- Single-use 96-well filter plate for a vacuum manifold. 1,000 a year ship with manifolds, far more as refills; €2 each.
- Datum: sealing rim, z = 0.
- Outline 127.76 x 85.48 mm; wells 12 x 8 at 9.00 mm, centred, 1.0 ml each above a porous disc 6.4 x 1.5 mm.
- Seat: foam from 128.5 x 86.3 to 122 x 80 mm (R10), 1 mm proud when free; hard seat inside it, to 111 x 73. Opening 110 x 72, R6.5.
- Two plates of this design stack 34 mm apart, draining well to well. A ceiling lies 18.7 mm above the rim, 19.7 mm within 113 x 75.
- Also drains into wells 6.9 mm wide, mouths at z = -17.65, round floors at -28.95, with 0.1 ml free below the outlet.
- Load: 1,100 N of air pressure, carried by the hard seat.
- Users must see which way it faces. Salt buffers, ethanol.

The numbers and the price call for moulded polypropylene, shaped for a straight pull.

The deck is 18.5 mm up, just under the ceiling, with mouths 0.5 mm higher. Stacked at 34 mm, the next plate's well feet at -14.5 clear these mouths by 0.5 mm. Only the nozzles and their roots enter. The nozzles end at -24, which is 6.35 mm inside the collecting wells and 4.95 mm above their floors.

Above the rim the wells merge into one block. Below it they slim to 7.9 mm, leaving 1.1 mm of mould steel between them. The bore tapers to a shoulder at -13.7, where the disc sits 0.2 mm tight. Each well holds 1.35 ml above it.

The skirt is 1.5 mm thick and rests on foam, so ribs carry the load to the hard seat. With a 6 mm cross bar at each end they bear on 135 mm², or 8 MPa.

Two cut corners show the direction.

The model, in build123d:

```python
"""Filter plate."""

from functools import cache
from build123d import *

OPENING = (110, 72, 6.5)  # its corners centre the block of wells
PLATE_L, PLATE_W, PLATE_R, CUT_CORNER = 127.76, 85.48, 2, 8
SKIRT_H, PLATE_WALL, DRAFT, DECK_R, ROOT_R = 18.5, 1.5, 0.5, 0.8, 0.4
PITCH, COLUMNS, ROWS = 9, 12, 8
RIB_T, RIB_PITCH, RIBS_LONG, RIBS_SHORT, RIB_RELIEF = 0.9, 2 * PITCH, 5, 3, 6
FOOT_L, FOOT_SPAN = 6, (116, 77)  # a cross bar on each rib spreads the vacuum's load on the seat
WELL_TOP, WELL_END, SHOULDER_Z, NOZZLE_END = SKIRT_H + 0.5, -14.5, -13.7, -24
WELL_FOOT, NOZZLE_ROOT = (3.8, WELL_END), (1.65, WELL_END - 1)
WELL_SKIN = [(4.7, WELL_TOP), (4.8, SKIRT_H), (4.9, SKIRT_H - PLATE_WALL), (4.75, 2), (3.95, 0), WELL_FOOT, NOZZLE_ROOT, (1.45, NOZZLE_END)]
DISC_SEAT = [(3.1, SHOULDER_Z + 0.3), (3, SHOULDER_Z), (2.3, SHOULDER_Z)]
WELL_BORE = [(4.15, WELL_TOP), (4, 2.4), (3.25, 0.4), *DISC_SEAT, (0.9, SHOULDER_Z - 1.2), (0.7, NOZZLE_END)]


def well_places():
    return GridLocations(PITCH, PITCH, COLUMNS, ROWS)


def turned(half_section, axis=Axis.Z, blends=()):
    """The solid between a row of (radius, position) points and the axis; blends are (point, radius)."""
    with BuildPart() as solid:
        with BuildSketch(Plane.XZ if axis == Axis.Z else Plane.XY) as section:
            with BuildLine():
                Polyline((0, half_section[0][1]), *half_section, (0, half_section[-1][1]), close=True)
            make_face()
            for point, radius in blends:
                fillet(section.vertices().sort_by_distance(point)[0], radius)
        revolve(axis=axis)
    return solid.part


def plate_block(inset=0):
    """The drafted outside of skirt and deck or, inset by the wall, the room under them."""
    with BuildPart() as block:
        with BuildSketch() as outline:
            Rectangle(PLATE_L, PLATE_W)
            chamfer(outline.vertices().group_by(Axis.X)[-1], CUT_CORNER)
            fillet(outline.vertices(), PLATE_R)
            if inset:
                offset(amount=-inset)
        extrude(amount=SKIRT_H - inset, taper=DRAFT)
        fillet(block.edges().group_by(Axis.Z)[-1], ROOT_R if inset else DECK_R)
    return block.part


@cache
def plate_before_bores():
    with BuildPart() as room:
        add(plate_block(PLATE_WALL))
        # Ribs tie the wells to the skirt; their feet land beside the gasket and limit its squeeze
        with BuildSketch():
            with GridLocations(RIB_PITCH, 0, RIBS_LONG, 1):
                Rectangle(RIB_T, PLATE_W)
            with GridLocations(0, RIB_PITCH, 1, RIBS_SHORT):
                Rectangle(PLATE_L, RIB_T)
            with GridLocations(RIB_PITCH, FOOT_SPAN[1], RIBS_LONG, 2):
                Rectangle(FOOT_L, RIB_T)
            with GridLocations(FOOT_SPAN[0], RIB_PITCH, 2, RIBS_SHORT):
                Rectangle(RIB_T, FOOT_L)
            Rectangle((COLUMNS - 1) * PITCH, (ROWS - 1) * PITCH, mode=Mode.SUBTRACT)
        extrude(amount=SKIRT_H, taper=-DRAFT, mode=Mode.SUBTRACT)
        with BuildSketch():
            Rectangle(*OPENING[:2])
        extrude(amount=RIB_RELIEF, taper=45)
    well = turned(WELL_SKIN, blends=[(WELL_FOOT, DECK_R), (NOZZLE_ROOT, ROOT_R)])
    with BuildPart() as plate:
        add(plate_block())
        add(room.part, mode=Mode.SUBTRACT)
        with well_places():
            add(well)
    return plate.part


blank, bore = plate_before_bores(), turned(WELL_BORE)
with BuildPart() as plate:
    add(blank)
    with well_places():
        add(bore, mode=Mode.SUBTRACT)

result = plate.part
```
